A small brushed motor drives each boot of a toy robot, and this gear takes its torque to the first stage. Distances are from the motor's front face, along its shaft.

The shaft is 2.0 mm across, knurled, and ends at 8.7 mm. A bearing boss around it reaches 1.6 mm. The gear to be driven has 27 teeth of module 0.5, a pressure angle of 20° and a profile shift of −0.3. Its axis is 9.75 mm from the motor's, and its teeth lie between 7.1 and 9.5 mm. The gearbox wall is at 10.1 mm.

The motor runs at 6,300 rpm, both ways, and gives at most 1.85 mN m. The gear must stay on the shaft without a separate fastener and run quietly with a little grease. Two go into each robot, so we need 120,000 a year.

The centre distance settles the teeth: 2 × 9.75 / 0.5 − 27 = 12. Twelve standard teeth would be undercut, so they get a profile shift of +0.3. That also cancels the mating gear's −0.3 and keeps the centres at 9.75 mm.

The tooth load is only 1.85 / 3 = 0.6 N, which suits acetal, and acetal runs quietly. The piece is injection moulded, with one pin gate in the middle of its closed end so that it fills evenly all round.

The bore is 1.94 mm, a press fit on the 2.0 mm shaft, with a 0.3 mm lead-in. It is blind: the pinion goes on until the shaft meets a 0.8 mm floor, and that puts the closed end at 9.5 mm, level with the driven gear. The teeth are 4 mm long although the mesh needs 2.4 mm. The extra length gives the bore 2.9 mm of grip behind its lead-in.

The part in CadQuery (millimetres):

```python
"""Pinion. It is pressed on until the motor's shaft meets the floor of its bore.
Its closed end is at z = 0, 9.5 mm from the motor's front face, and z runs toward the motor."""

import math
import cadquery as cq

PINION_BORE = 1.94
MODULE = 0.5
MOTOR_TEETH = 12
SHIFT = 0.3
BACKLASH = 0.08
PIN_LEAD = 0.3
MOTOR_PINION_W = 4
PINION_FLOOR = 0.8


def polar(centre, r, angle):
    return centre[0] + r * math.cos(math.radians(angle)), centre[1] + r * math.sin(math.radians(angle))


def gear_profile(teeth, shift, turn=0.0):
    """Involute teeth of 20 degrees; one of them stands at the angle turn."""
    pressure, pitch = math.radians(20), MODULE * teeth / 2
    base, tip, root = pitch * math.cos(pressure), pitch + MODULE * (1 + shift), pitch - MODULE * (1.25 - shift)
    involute = lambda a: math.tan(a) - a
    thick = MODULE * (math.pi / 2 + 2 * shift * math.tan(pressure)) - BACKLASH / 2
    half = lambda r: math.degrees(thick / (2 * pitch) + involute(pressure) - involute(math.acos(min(base / r, 1))))
    low = max(base, root)
    profile = cq.Workplane("XY")
    for k in range(teeth):
        middle = turn + k * 360 / teeth
        spot = lambda r, s, at=middle: polar((0, 0), r, at + s * half(r))
        start = spot(root, -1)
        profile = profile.lineTo(*start) if k else profile.moveTo(*start)
        if low > root:
            profile = profile.lineTo(*spot(low, -1))
        profile = (
            profile.threePointArc(spot((low + tip) / 2, -1), spot(tip, -1))
            .lineTo(*spot(tip, 1))
            .threePointArc(spot((low + tip) / 2, 1), spot(low, 1))
        )
        if low > root:
            profile = profile.lineTo(*spot(root, 1))
    return profile.close()


def bore(floor, level, d):
    """A blind bore with the chamfer of its upper mouth."""
    mouth = d / 2 + PIN_LEAD * math.tan(math.radians(30))
    return (
        cq.Workplane("XZ")
        .polyline([(0, floor), (d / 2, floor), (d / 2, level - PIN_LEAD), (mouth, level), (0, level)])
        .close()
        .revolve(360, (0, 0), (0, 1))
    )


result = (
    gear_profile(MOTOR_TEETH, SHIFT, 180 / MOTOR_TEETH)
    .extrude(MOTOR_PINION_W)
    .cut(bore(PINION_FLOOR, MOTOR_PINION_W, PINION_BORE))
)
```
